Four sprung pins hold a breaker's racking beam between its cubicle's walls. Distances run outward along the pin from the outer face of the slide that draws it, at home.

- Slide: 5 mm flange with a 9 mm hole; its bend may be slightly out of square.
- Spring seat: 0 to 3 mm, 12.3 mm hole.
- End plate: 54 to 60 mm, 16.3 mm hole. The pin goes in from outside.
- Cubicle wall: inner face at 62.5 mm, 17 mm hole. The pin must enter at least 15 mm, even with the wall 2.5 mm farther off and the slide 2 mm back.
- Spring: 13.2 mm inside, 15.6 mm outside, between the seat and the pin at 51 mm; 29 N at most.

Drawn back 27 mm, the pin must not project from the end plate. A jammed truck loads each pin crosswise with up to 3.4 kN between plate and wall. Indoors, dusty, greased yearly. We need 4,000 a year.

I turn the pin from C45 bar, which wears better than mild steel in its holes, and zinc plate it.

The outer part is 16 mm across, for the plate's and wall's holes. In shear it sees 3,400 N / 201 mm² = 17 MPa. Its tip is at 85 mm, so it enters the wall by 22.5 mm, or 18 mm in the worst case. Drawn back, it ends 2 mm inside the plate's outer face. A 2 mm chamfer plus 0.5 mm of clearance in the wall's hole forgives 2.5 mm of misalignment.

Behind 51 mm it steps down to a 12 mm stem, which runs through the spring and its seat. The step takes the spring's push.

A shoulder screw, 8 x 10 mm, joins the pin to the slide through a socket and M6 thread in the stem. It leaves 0.6 mm of float lengthwise and 0.5 mm sideways, so a poor bend cannot bind the pin. A 3 mm cross hole takes a bar that holds the pin while the screw is tightened.

The part in CadQuery (millimetres):

```python
"""Latch pin. Floats in the slide on a shoulder screw, so that the slide's bend cannot bind it."""

import cadquery as cq

PLATE = 5
PIN_D = 16
PIN_CHAMFER = 2
PIN_L, STEM_D, STEM_L, PIN_FLOAT, PIN_SOCKET, PIN_TOMMY_D, PIN_TOMMY_AT = 85, 12, 51, 0.6, 8.1, 3, 38
TAP_DEPTH, TAP_DRILL_DEPTH = 15, 20  # blind threads
TAP_DRILL = {4: 3.3, 5: 4.2, 6: 5, 8: 6.8, 10: 8.5}
SHOULDER_L = 10


def barrel(d, start, end):
    """A length of one diameter along z."""
    return cq.Workplane("XY", origin=(0, 0, start)).circle(d / 2).extrude(end - start)


def blind_thread(d, start):
    """The hole for a thread that runs up from start."""
    return barrel(d, start, start + TAP_DEPTH).union(barrel(TAP_DRILL[d], start, start + TAP_DRILL_DEPTH))


pin = (
    barrel(STEM_D, PIN_FLOAT, STEM_L)
    .union(barrel(PIN_D, STEM_L, PIN_L))
    .faces(">Z")
    .edges()
    .chamfer(PIN_CHAMFER)
    .cut(barrel(PIN_SOCKET, 0, SHOULDER_L - PLATE))
    .cut(blind_thread(6, SHOULDER_L - PLATE))
)
# a bar holds the pin here while its screw is tightened
tommy_hole = cq.Workplane("XZ", origin=(0, 0, PIN_TOMMY_AT)).circle(PIN_TOMMY_D / 2).extrude(PIN_D, both=True)

result = pin.cut(tommy_hole)
```
